One half of the shell round an X-ray tube on a C-shaped beam. Datum: the beam's centre; x toward its support, y from its mid-plane, z up; angles from x.

- A mirrored half meets it at y = 0, with foam tape between.
- Inside: tube 170 mm in diameter, x -190 to 230, z -775; a sensor band out to y = 162, x -292 to 250, z -795 to -685; a collimator 250 x 220 mm, up to z = -442.
- M5 posts end at (-80, 180, -740), (110, 180, -740) and (701, 110, -473).
- Stay within radius 900: the beam's support slides past. Brackets and clamps cross that edge out to y = 110 (-104 to -72 degrees) and y = 80 (-72 to -20).
- A 64 mm hose fitting leaves along y at x 755, z -368.
- A floating cap, 350 x 312 mm inside, reaches down over the open top to z = -392. It moves 6 mm sideways, and can be pushed 15 mm down.
- Wiped with disinfectant. 100 a year.

A shell this long at 100 a year suits vacuum forming: one mould, a 3 mm wall of ABS V0, edges and openings trimmed on the router. Forming about doubles the sheet's area, so a wall of 3 mm on average takes a 6 mm sheet; deep corners come out thinner. The split at the mid-plane lets it leave the mould, and the flanks have draft.

The body is a curved hull inside the beam's curve with a hump that rises round the collimator. The crease between them is rounded to 20 mm. The hull is 195 mm deep at the tube, which leaves 30 mm beside the sensor band. At the top the hump measures 332 x 296 mm over both halves. It widens downward, so the cap's rim has 8 and 7.5 mm round it at rest, and just over 6 mm when pushed right down, barely enough for its 6 mm sideways.

The screws sit in wells with 45 degree walls that reach down to the posts, so no head stands out.

The outer edge lies at radius 897, 3 mm inside the limit. Notches leave 2 mm beside the brackets, and a 68 mm hole leaves 2 mm round the hose fitting. The seam is trimmed 0.3 mm short to give the tape its room. A low swage runs along the shoulder.

The model, in build123d:

```python
"""Far pod cover."""

import functools
import math
from bisect import bisect
from collections import namedtuple
from itertools import accumulate
from build123d import *

FAR = (0, 1, 0)
NEAR = (0, -1, 0)
UP = (0, 0, 1)
SIDES = (-1, 1)


def polar(radius, angle):
    return radius * math.cos(math.radians(angle)), radius * math.sin(math.radians(angle))


def on_arc(radius, angle, y=0):
    """A point at a radius and an angle about the y axis; the angle rises from x toward z."""
    x, z = polar(radius, angle)
    return x, y, z


def at_y(y, spots):
    return [(x, y, z) for x, z in spots]


Thread = namedtuple("Thread", "pitch clear head sink")
M = {2: Thread(0.4, 2.4, 3.8, 4.5), 3: Thread(0.5, 3.4, 5.5, 6.5), 4: Thread(0.7, 4.5, 7, 8), 5: Thread(0.8, 5.5, 8.5, 10),
     6: Thread(1, 6.6, 10, 11), 8: Thread(1.25, 9, 13, 15), 10: Thread(1.5, 11, 16, 18), 12: Thread(1.75, 13.5, 18, 20)}
PLATE = 20  # thickness of a bracket
C_IN = 900
C_HALF = 110
HOSE_FITTING_D = 64
WALL, DIMPLE_R = 3, 9
SEAM = 0.3  # each shell is trimmed this far short of the plane on which it meets its mate
HULL_ROWS = [(-116, 655, 885, 172, 3.5), (-102, 600, 897, 192, 4), (-90, 578, 897, 195, 4), (-75, 598, 897, 195, 4), (-62, 645, 897, 188, 4),
             (-52, 672, 897, 170, 4), (-42, 735, 897, 138, 4), (-32, 772, 897, 118, 4.5), (-14, 780, 897, 114, 5)]
HULL_ENDS = (7, 4)
HUMP_ROWS = [(-660, -205, 235, 166, 4), (-570, -198, 212, 162, 4), (-500, -178, 182, 156, 4.5), (-385, -166, 166, 148, 5)]
SWAGE, SWAGE_R = [(-185, -720, -1.5), (-150, -680, 2), (-90, -645, 3), (0, -632, 3), (150, -630, 3), (280, -622, 2), (400, -600, -1.5)], 14
CRADLE_ENDS = (-104, -72)
CRADLE_POSTS, CRADLE_POST_L = [(-80, -740), (110, -740)], 70
LUG_Y = 70
LUG_ENDS = (-39, -20)
LUG_POST = polar(845, -34)
LUG_POST_L = 30
OUTLET_AT = (840, -26)
BELOW, ABOVE = (Align.CENTER, Align.CENTER, Align.MAX), (Align.CENTER, Align.CENTER, Align.MIN)


def facing(point, out, across=None):
    return Location(Plane(point, x_dir=across, z_dir=out))


def plane_y(y):
    """Sketches in (x, z); extrudes toward -y."""
    return Plane.XZ.offset(-y)


def outline(*corners):
    """A face through corners (x, y, corner radius, radius of the arc on to the next corner); the radii may be left off."""
    with BuildSketch(mode=Mode.PRIVATE) as sketch:
        with BuildLine():
            for a, b in zip(corners, corners[1:] + corners[:1]):
                if len(a) > 3:
                    RadiusArc(a[:2], b[:2], a[3])
                else:
                    Line(a[:2], b[:2])
        make_face()
        for corner in corners:
            if len(corner) > 2 and corner[2]:
                fillet(sketch.vertices().sort_by_distance((*corner[:2], 0))[0], corner[2])
    return sketch.face()


def sector(inner, outer, start, end, radius=0):
    return outline((*polar(outer, start), radius, -outer), (*polar(outer, end), radius), (*polar(inner, end), radius, inner), (*polar(inner, start), radius))


def holes(points, out, diameter, depth):
    with Locations(*[facing(point, out) for point in points]):
        Cylinder(diameter / 2, depth, align=BELOW, mode=Mode.SUBTRACT)


def clear_holes(points, out, size, depth, sunk=0):
    holes(points, out, M[size].clear, depth)
    if sunk:
        holes(points, out, M[size].sink, sunk)


def along_z(station, across):
    return across, station


def along_arc(station, across):
    return polar(across, station)


def domed(row, depth):
    """Rows that close a body at row over depth, from its tip inward."""
    station, low, high, wide, fullness = row
    middle, half = (low + high) / 2, (high - low) / 2
    return [(station + depth * (0.8 * (1 - (1 - f ** 2.6) ** (1 / 2.6)) + 0.2 * f), middle - half * f, middle + half * f, wide * f, fullness)
            for f in (0.04, 0.3, 0.5, 0.7, 0.82, 0.91, 0.97, 1)]


def flowing(rows, along, wall=0, start=0, end=0, draft=3, taper=0, whole=False):
    """A smooth body through rows (station, from, to, half width, fullness), on the far side of y = 0 or whole.
    start and end close it over that depth. With wall, the room inside it, which runs past the seam and past an open end."""
    rows = (domed(rows[0], start) if start else rows[:1]) + rows[1:-1] + (domed(rows[-1], -end)[::-1] if end else rows[-1:])
    steps = [max(*(math.dist(along(a[0], a[i]), along(b[0], b[i])) for i in (1, 2)), abs(b[3] - a[3])) for a, b in zip(rows, rows[1:])]
    run = [0, *accumulate(steps)]
    rates = [[(v - u) / h for u, v in zip(a, b)] for a, b, h in zip(rows, rows[1:], steps)]
    slopes = [rates[0], *([2 * p * q / (p + q) if p * q > 0 else 0 for p, q in zip(a, b)] for a, b in zip(rates, rates[1:])), rates[-1]]
    past_seam = 6 if wall and not whole else 0

    def row_at(s):
        k = min(max(bisect(run, s) - 1, 0), len(steps) - 1)
        t, h = (s - run[k]) / steps[k], steps[k]
        return [(1 + 2 * t) * (1 - t) ** 2 * a + t * (1 - t) ** 2 * h * p + t * t * (3 - 2 * t) * b + t * t * (t - 1) * h * q
                for a, b, p, q in zip(rows[k], rows[k + 1], slopes[k], slopes[k + 1])]

    def onward(s):
        (x0, z0), (x1, z1) = (along(row_at(s)[0] + side * 0.01, 1) for side in SIDES)
        return Vector(x1 - x0, 0, z1 - z0).normalized()

    def lean(s):
        """Gives the closed ends of a half their draft."""
        return 0 if whole else math.tan(math.radians(draft)) * (bool(start) - (bool(start) + bool(end)) * s / run[-1])

    def skin(s, turn):
        if not 0 <= turn <= math.pi:  # past the seam the wall keeps its draft
            seam = 0 if turn < 0 else math.pi
            return skin(s, seam) * 2 - skin(s, 2 * seam - turn)
        station, low, high, wide, n = row_at(s)
        size = (abs(math.cos(turn)) ** n + abs(math.sin(turn)) ** n) ** (1 / n)
        u, v = math.cos(turn) / size, math.sin(turn) / size
        across = ((high - low) / 2 - v * wide * math.tan(math.radians(draft))) * u
        x, z = along(station, (low + high) / 2 + across)
        y = v * (wide - across * math.tan(math.radians(taper)))
        return Vector(x, y, z) + onward(s) * (lean(s) * y)

    def normal(s, turn):
        return (skin(s + 0.5, turn) - skin(s - 0.5, turn)).cross(skin(s, turn + 0.01) - skin(s, turn - 0.01)).normalized()

    def section(k):
        s = run[-1] * k / count
        under = min(past_seam / row_at(s)[3], 0.4)
        points = []
        for j in range(25):
            turn = -under + (math.pi + 2 * under) * j / 24
            point = skin(s, turn) + normal(s, turn) * (wall * inward)
            if j in (0, 24):
                point = Vector(point.X, -past_seam, point.Z)
            off = (point - skin(s, 0)).dot(onward(s)) - lean(s) * point.Y
            if wall and ((start and k == 0) or (end and k == count)):
                point += onward(s) * ((-wall if k else wall) - off)
            elif not 0 <= k <= count:
                way = skin(s + 0.5, turn) - skin(s - 0.5, turn)
                way = Vector(way.X, way.Y * (0 < j < 24), way.Z)
                slant = math.copysign(0.035, k)
                point -= way * ((off + slant * point.Y) / (way.dot(onward(s)) + (slant - lean(s)) * way.Y))
            points.append(point)
        halves = [points, [Vector(p.X, -p.Y, p.Z) for p in points]] if whole else [points]
        edges = [Edge.make_spline(half, parameters=list(range(25))) for half in halves]
        return Wire(edges if whole else [*edges, Edge.make_line(points[-1], points[0])])

    inward = -math.copysign(1, normal(run[-1] / 2, math.pi / 2).Y)
    count = min(max(round(run[-1] / 18), 20), 60)
    return Solid.make_loft([section(k) for k in range(-bool(wall and not start), count + 1 + bool(wall and not end))])


def blend(body, radius):
    """Rounds the creases at which the curved faces of a half shell meet."""
    curved = body.faces().filter_by(GeomType.PLANE, reverse=True)
    creases = [edge for k, a in enumerate(curved) for b in curved[:k] for edge in a.edges()
               if any(edge.is_same(other) for other in b.edges()) and a.normal_at(edge @ 0.5).dot(b.normal_at(edge @ 0.5)) < 0.99]
    fillet(creases, radius)


def trim_seam():
    split(bisect_by=plane_y(SEAM), keep=Keep.BOTTOM)


def dimples(points, out, wall=0, radius=DIMPLE_R):
    """Formed wells in which the cover screws lie; with wall, their backs."""
    with Locations(*[facing(Vector(point) - Vector(out) * wall, out) for point in points]):
        Cone(radius + 0.41 * wall, radius + 0.41 * wall + 35, 35, align=ABOVE, mode=Mode.SUBTRACT)


def pod_screws():
    return at_y(C_HALF + CRADLE_POST_L + WALL, CRADLE_POSTS) + at_y(LUG_Y + PLATE / 2 + LUG_POST_L + WALL, [LUG_POST])


@functools.cache
def swage_path():
    hull = flowing(HULL_ROWS, along_arc, 0, *HULL_ENDS)
    hits = [max(hull.find_intersection_points(Axis((x, 0, z), FAR)), key=lambda hit: hit[0].Y) for x, z, _ in SWAGE]
    return Edge.make_spline([point + normal * (height - SWAGE_R) for (point, normal), (_, _, height) in zip(hits, SWAGE)])


def pod_body(wall=0):
    path = swage_path()
    with BuildPart() as body:
        add(flowing(HULL_ROWS, along_arc, wall, *HULL_ENDS))
        add(flowing(HUMP_ROWS, along_z, wall))
        blend(body, 20 + wall)
        dimples(pod_screws(), FAR, wall)
        blend(body, 9 - wall)
        with BuildSketch(Plane(path @ 0, x_dir=(path % 0).cross(Vector(UP)), z_dir=path % 0)):
            Circle(SWAGE_R - wall)
        sweep(path=path)
    return body.part


def pod_notches():
    """Where the brackets and clamps stand on the beam: outline in (x, z), and half width."""
    return [(sector(C_IN - 36, C_IN + 2, CRADLE_ENDS[0] - 1, CRADLE_ENDS[1] + 1, 11), C_HALF + 2),
            (sector(C_IN - 28, C_IN + 4, CRADLE_ENDS[1] - 1, LUG_ENDS[1] + 0.8, 11), LUG_Y + PLATE / 2 + 2)]


@functools.cache
def pod_shell():
    with BuildPart() as cover:
        add(pod_body())
        trim_seam()
        add(pod_body(WALL), mode=Mode.SUBTRACT)
        for notch, half in pod_notches():
            extrude(Plane.XZ * notch, half, both=True, mode=Mode.SUBTRACT)
        clear_holes(pod_screws(), FAR, 5, WALL)
    return cover.part


with BuildPart() as cover:
    add(pod_shell())
    holes([on_arc(*OUTLET_AT)], NEAR, HOSE_FITTING_D + 4, 200)

result = cover.part
```
